Bolted to a saw's turntable, this column guides the gearbox down 145 mm and bears 4,800 N at the teeth in a jam and 1,230 N from springs on its cap. From the mitre pivot, the blade's plane and the table top, a hardened way stands 56 mm back, 42 to 192 mm right and 101 to 485 mm up; the feed shaft lies across, 100 mm back and 255 mm up, in two 34 mm bushes with a 180 × 152 mm pinion between them, lowered in from above; and the blade guard reaches 102 mm back, 27 mm right to 28 mm left. Bars 90 mm high pass along a fence whose face runs through the pivot, while the column swings 45° right side forward and 60° the other way, and a lock nut 213 mm back and 28 mm right needs hand access; 150 a year.

Guard, pinion and passing bars each take a bite out of this body, so it is a hollow grey-iron casting with 16 mm walls. At 150 a year it repays a pattern and three cores. It is stress-relieved before machining.

Only the sliding surface has to be hard, so the way is a separate piece, screwed to a milled seat with five M10 screws. A window behind it, 50.4 mm wide and 188 mm high, lets the pinion through. The room inside is open at the top for fitting it. Both bosses of the feed shaft are bored in one line.

Below the way the neck is set back, and the body's lowest edge is 96 mm over the table, enough for bars 90 mm high. On the right, neck and foot shrink to a pillar, whose corner stays 2 mm behind the fence's face at 45°.

A throat in the left half takes the guard. A pocket at the back gives the lock nut and its lever room.

The model, in build123d:

```python
"""Column.

The origin is on the floor, 1135 mm under the table top, where the mitre axis meets it in the blade's plane; x runs back, y to the left and z up."""

import math
from build123d import *

BACK = 320
SIDE = 300
SHEET = 2
TABLE_TOP = 1135
FENCE_TOP = 1200
MITRE_RANGE = (-45, 60)
LOCK_R = 215
LOCK_ANGLE = -sum(MITRE_RANGE) / 2
LOCK_KEY_Z = TABLE_TOP + 12
COLUMN_X = (48, 243)
COLUMN_Y = (-197, 56)
FOOT_TOP, NECK_TOP, WAY_Z, COLUMN_TOP = 1160, 1238, 1236, 1620  # bars 90 high pass under way and body
THROAT_X, THROAT_Y, POST_X = 102, (-36, 30), 80
COLUMN_WALL, COLUMN_FILLET = 16, 5
RIM_W, RIM_Y, RIM_Z = 13, COLUMN_Y[0] - 3, 1231
COLUMN_SWELL = [(RIM_Y, 0), (THROAT_Y[0], 3), (COLUMN_Y[1], 1)]  # what the draft adds toward the parting
COLUMN_BACK = [(COLUMN_X[1], COLUMN_Y[0], 6), (COLUMN_X[1] + 3, THROAT_Y[0], 20), (COLUMN_X[1] + 1, COLUMN_Y[1], 6)]
PILLAR = [(173, -143, 6), (174, -168, 6), (189, -186, 6)]  # stays behind the fence's face at -45 degrees
FOOT = [(96, 31, 6), (94, THROAT_Y[0]), (95, -65, 6), *PILLAR, *COLUMN_BACK, (138, COLUMN_Y[1], 6)]
FOOT_SEAT, FOOT_DOWELS = FOOT_TOP - 2, [(112, 5), (222, -135)]
LOCK_POCKET, NECK_CORE, CLIP_PAD_X = (188, -64, 6), (156, 40), COLUMN_X[1] + 4
FOOT_SCREWS = [(142, -92), (216, -177), (222, 39), (152, 39)]
DRIVE_Y = -118  # middle of dovetail, rack, worm and motor
COLUMN_WINDOW = 94
WAY_SEAT = 56
WAY_SCREWS = (1264, 1286, 1496, 1546, 1595)
CAP_SCREWS = [(x, y) for x in (112, 225) for y in (COLUMN_Y[0] + 8, COLUMN_Y[1] - 8)]
SWIVEL_HANDLE = (217, 1265)
RESERVE = 14  # the guard's underside gives way downward by this as the blade is reground
FEED_X = 100
FEED_Z = 1390
FEED_FACE = 25
FEED_END_Y = -50
FEED_BOSS_R = 29
FEED_BORE = 34
BOX_Y = (-192, -34)
GUARD_Z = (1245, 1600)
GUARD_SCREWS = (1300, 1545)
HOOD_SIDE_SCREWS = [(x, 1520) for x in (130, 210)]
CLIP_REACH = 12
COLUMN_LINES = (28, 0, -32)
COLUMN_CLIP_Z = 1400
TRIGGER_CLIPS = [(FEED_X + 48, z) for z in (1432, 1578)]
UP, DOWN = [(Align.CENTER, Align.CENTER, end) for end in (Align.MIN, Align.MAX)]
CUT, KEEP = Mode.SUBTRACT, Mode.INTERSECT
PX, PY, PZ, NX, NY, NZ = (1, 0, 0), (0, 1, 0), (0, 0, 1), (-1, 0, 0), (0, -1, 0), (0, 0, -1)
AXES = {"x": (Plane.YZ, PX), "y": (Plane.XZ, PY), "z": (Plane.XY, PZ)}
TIGHT = 0.02  # off a bore that a pin, bush or bearing is pressed into
DOWEL_DEEP = 14  # of the dowels' seats in fence and column
DOWEL_PLAY = 0.5  # each way along the slot that takes the second of two dowels
DRAFT = 1.5
CAST_STOCK = 3


def polar(r, angle, about=(0, 0)):
    return about[0] + r * math.cos(math.radians(angle)), about[1] + r * math.sin(math.radians(angle))


def aim(at, way):
    """A place whose z points along way."""
    return Location(Plane(origin=at, x_dir=PY if abs(way[0]) > 0.9 else PX, z_dir=way))


def block(x, y, z, mode=Mode.ADD):
    """A box between pairs of coordinates."""
    with Locations((sum(x) / 2, sum(y) / 2, sum(z) / 2)):
        Box(abs(x[1] - x[0]), abs(y[1] - y[0]), abs(z[1] - z[0]), mode=mode)


def boss(points, way, d, length, mode=Mode.ADD):
    with Locations(*[aim(p, way) for p in points]):
        Cylinder(d / 2, length, align=UP, mode=mode)


def drill(points, way, d, depth):
    boss(points, way, d, depth, CUT)


def outline(points):
    """A sketch through (u, v) or (u, v, corner radius)."""
    if isinstance(points, Sketch):
        return points
    with BuildSketch(mode=Mode.PRIVATE) as sketch:
        Polygon(*[p[:2] for p in points], align=None)
        for p in points:
            if len(p) > 2 and p[2]:
                fillet(sketch.vertices().sort_by_distance((*p[:2], 0))[0], p[2])
    return sketch.sketch


def prism(axis, points, span, mode=Mode.ADD):
    """An outline in (y, z), (x, z) or (x, y), extruded over a span of the axis."""
    plane, way = AXES[axis]
    extrude(Pos(Vector(way) * min(span)) * (plane * outline(points)), abs(span[1] - span[0]), dir=way, mode=mode)


def drafted(points, start, end, mode=Mode.ADD, r=0, axis="z", draft=DRAFT):
    """An outline that narrows along the axis from start to end, where r rounds its edges."""
    plane, way = AXES[axis]
    pull = Axis((0, 0, 0), Vector(way) * (end - start))
    for face in (Pos(Vector(way) * start) * (plane * outline(points))).faces():
        with BuildPart(mode=Mode.PRIVATE) as lump:
            extrude(face if face.normal_at().dot(pull.direction) > 0 else -face, abs(end - start), taper=draft)
            if r:
                fillet(lump.faces().sort_by(pull)[-1].edges(), r)
        add(lump.part, mode=mode)


def storey(plan, z0, z1, swell):
    """A plan between two levels, on a casting that is drawn along y; swell lists what the draft adds to both at each y."""
    with BuildPart(mode=Mode.PRIVATE) as lump:
        prism("z", plan, (z0 - 5, z1 + 5))
        prism("x", [(y, z0 - more) for y, more in swell] + [(y, z1 + more) for y, more in swell[::-1]], (-BACK, BACK), KEEP)
    return lump.part


def oblong(u, v, r=0):
    return [(u[0], v[0], r), (u[1], v[0], r), (u[1], v[1], r), (u[0], v[1], r)]


def heading(start, end):
    return math.degrees(math.atan2(end[1] - start[1], end[0] - start[0]))


def dowel_slot(dowels, d):
    """The outline of the slot for the second dowel: as wide as the pin, and in line with the first."""
    turn, end = heading(*dowels), d / 2 + DOWEL_PLAY
    return [(*polar(v, turn + 90, polar(u, turn, dowels[1])), r) for u, v, r in oblong((-end, end), (-d / 2, d / 2), d / 2 - 0.1)]


LOCK_AT = polar(LOCK_R, LOCK_ANGLE)
PINION_Y = (DRIVE_Y - FEED_FACE / 2 - 0.2, DRIVE_Y + 1.5 * FEED_FACE + 0.2)
SCREW_SEATS = [((x - 17, x + 17), (y + 11, RIM_Y) if y < 0 else (y - 11, COLUMN_Y[1])) for x, y in FOOT_SCREWS]  # milled in from the sides
LOCK_SEAT = (LOCK_AT[0] - 18, (LOCK_AT[1] - 24, LOCK_AT[1] + 24))


def column_waist():
    """The room round the neck, which blends into foot and body."""
    x1, (y0, y1), parting, pocket = COLUMN_X[1], COLUMN_Y, THROAT_Y[0], -165
    neck = [(98, 22, 5), (95.8, parting - 5, 9), (171, -85, 10), *PILLAR[1:], (195, PILLAR[-1][1] - 1, 1.5), (196, pocket, 6), (x1 - 9, pocket, 6), (x1 - 8, y0, 1.5), *COLUMN_BACK[:2], (x1 + 1.5, 22, 4)]
    with BuildPart(mode=Mode.PRIVATE) as waist:
        add(storey(oblong((0, x1 + 20), (y0 - 20, y1 + 20)), FOOT_TOP, NECK_TOP, [(2 * y - parting, COLUMN_SWELL[1][1] - 2 * more) for y, more in COLUMN_SWELL]))
        prism("z", neck, (FOOT_TOP, NECK_TOP), CUT)
        fillet(waist.edges(Select.NEW).filter_by(Axis.Z, reverse=True), COLUMN_FILLET)
    return waist.part


def column_pattern():
    """Moulded on its side, and parted along the edge of the throat."""
    (x0, x1), (y0, y1), parting = COLUMN_X, COLUMN_Y, THROAT_Y[0]
    ways = [(x0 - 3, parting), (x0, RIM_Y), (x0 + RIM_W, RIM_Y, 1)]
    with BuildPart(mode=Mode.PRIVATE) as pattern:
        add(storey(FOOT, TABLE_TOP - CAST_STOCK, NECK_TOP, COLUMN_SWELL))
        add(storey([*ways, (x0 + RIM_W + 0.5, y0, 2), *COLUMN_BACK, (POST_X, y1, 2), (POST_X - 2, parting)], NECK_TOP - 10, COLUMN_TOP + CAST_STOCK, COLUMN_SWELL))
        add(column_waist(), mode=CUT)
        add(storey([*ways, (x0 + RIM_W + 0.5, y0), (x0 + RIM_W + 4, parting)], RIM_Z, NECK_TOP + 1, COLUMN_SWELL))
        fillet(pattern.edges().sort_by_distance((x0 + RIM_W + 2, DRIVE_Y, NECK_TOP))[0], 3)
        add(storey([(x1, -44), (CLIP_PAD_X + 3, -44), (CLIP_PAD_X + 4, parting), (CLIP_PAD_X + 2, 48), (x1, 48)], COLUMN_CLIP_Z - 10, COLUMN_CLIP_Z + 10, COLUMN_SWELL))  # for the cable clips
        fillet(pattern.edges(Select.NEW), 2)
    return pattern.part


def column_cores():
    """The room inside, the throat for the blade guard, and the pocket of the mitre lock."""
    x1, (y0, y1), w, parting = COLUMN_X[1], COLUMN_Y, COLUMN_WALL, THROAT_Y[0]
    with BuildPart(mode=Mode.PRIVATE) as room:
        prism("z", [(x, y, 8) for x, y in ((WAY_SEAT + w, y0 + w), (x1 - w, y0 + w), (x1 - w, y1 - w), (THROAT_X + w, y1 - w), (THROAT_X + w, parting - w), (WAY_SEAT + w, parting - w))],
              (NECK_TOP + w, COLUMN_TOP + 10))
        fillet(room.edges().group_by(Axis.Z)[0], 6)
        for span in ((y0, PINION_Y[0] + CAST_STOCK), (PINION_Y[1] - CAST_STOCK, parting)):  # bosses of the feed shaft
            prism("y", oblong((0, FEED_X + FEED_BOSS_R), (FEED_Z - FEED_BOSS_R, FEED_Z + FEED_BOSS_R), FEED_BOSS_R - 1), span, CUT)
            fillet(room.edges(Select.NEW), COLUMN_FILLET)
        boss([(NECK_CORE[0], parting, NECK_TOP + w)], NZ, NECK_CORE[1], NECK_TOP + w - TABLE_TOP + 10)
    with BuildPart(mode=Mode.PRIVATE) as pocket:
        for y in LOCK_POCKET[1:]:
            drafted(oblong((LOCK_POCKET[0], x1 + 50), (FOOT_TOP + 2, NECK_TOP - 4), 8), parting, y, r=6, axis="y")
    with BuildPart(mode=Mode.PRIVATE) as throat:
        add(storey([(10, parting), (THROAT_X, parting, 5), (THROAT_X, THROAT_Y[1], 2.5), (12, THROAT_Y[1])], SILL_UNDER - RESERVE - 3, COLUMN_TOP + CAST_STOCK, COLUMN_SWELL))
        fillet(throat.edges().sort_by_distance((THROAT_X, 0, NECK_TOP))[0], 2)
    return [room.part, throat.part, pocket.part]


SILL_UNDER = GUARD_Z[0] - SHEET

(y0, y1), w, seat = COLUMN_Y, COLUMN_WALL, (FOOT_SEAT, FOOT_SEAT + 20)
with BuildPart() as column:
    add(column_pattern())
    add(column_cores(), mode=CUT)
    block((0, CLIP_PAD_X), (-SIDE, SIDE), (TABLE_TOP, COLUMN_TOP), KEEP)
    block((0, WAY_SEAT), (BOX_Y[0], 0), (FENCE_TOP, COLUMN_TOP), CUT)  # seat and datum edge of the way
    block((0, WAY_SEAT + w), (BOX_Y[0], 0), (FENCE_TOP, WAY_Z), CUT)  # the stock passes here
    prism("x", oblong(PINION_Y, (FEED_Z - COLUMN_WINDOW, FEED_Z + COLUMN_WINDOW), 8), (WAY_SEAT, FEED_X + FEED_BOSS_R + 1), CUT)
    for xs, ys in SCREW_SEATS:
        prism("y", oblong(xs, seat, 6), ys, CUT)
    prism("x", oblong(LOCK_SEAT[1], seat, 6), (LOCK_SEAT[0], CLIP_PAD_X), CUT)
    drill([(WAY_SEAT, DRIVE_Y, z) for z in WAY_SCREWS], PX, 10, w + 4)  # M10
    drill([(FEED_X, y0, FEED_Z)], PY, FEED_BORE - TIGHT, FEED_END_Y + 3 - y0)
    drill([(x, y, TABLE_TOP) for x, y in FOOT_SCREWS], PZ, 13.5, FOOT_SEAT - TABLE_TOP)
    drill([(*FOOT_DOWELS[0], TABLE_TOP)], PZ, 8, DOWEL_DEEP)
    prism("z", dowel_slot(FOOT_DOWELS, 8), (TABLE_TOP, TABLE_TOP + DOWEL_DEEP), CUT)
    drill([(*LOCK_AT, TABLE_TOP)], PZ, 16.5, FOOT_SEAT - TABLE_TOP)
    drill([(CLIP_PAD_X, LOCK_AT[1], LOCK_KEY_Z)], NX, 6, CLIP_PAD_X - LOCK_AT[0])  # M6
    drill([(SWIVEL_HANDLE[0], y0, SWIVEL_HANDLE[1])], PY, 10, w + 4)  # M10
    drill([(x, y, COLUMN_TOP) for x, y in CAP_SCREWS], NZ, 8, 20)  # M8
    drill([(THROAT_X, 0, z) for z in GUARD_SCREWS], PX, 8, w)  # M8
    drill([(x, y1, z) for x, z in HOOD_SIDE_SCREWS], NY, 8, w + 2)  # M8
    drill([(x + CLIP_REACH, y0, z) for x, z in TRIGGER_CLIPS], PY, 4, 10)  # M4
    drill([(CLIP_PAD_X, y + CLIP_REACH, COLUMN_CLIP_Z) for y in COLUMN_LINES], NX, 4, 10)  # M4

result = column.part
```
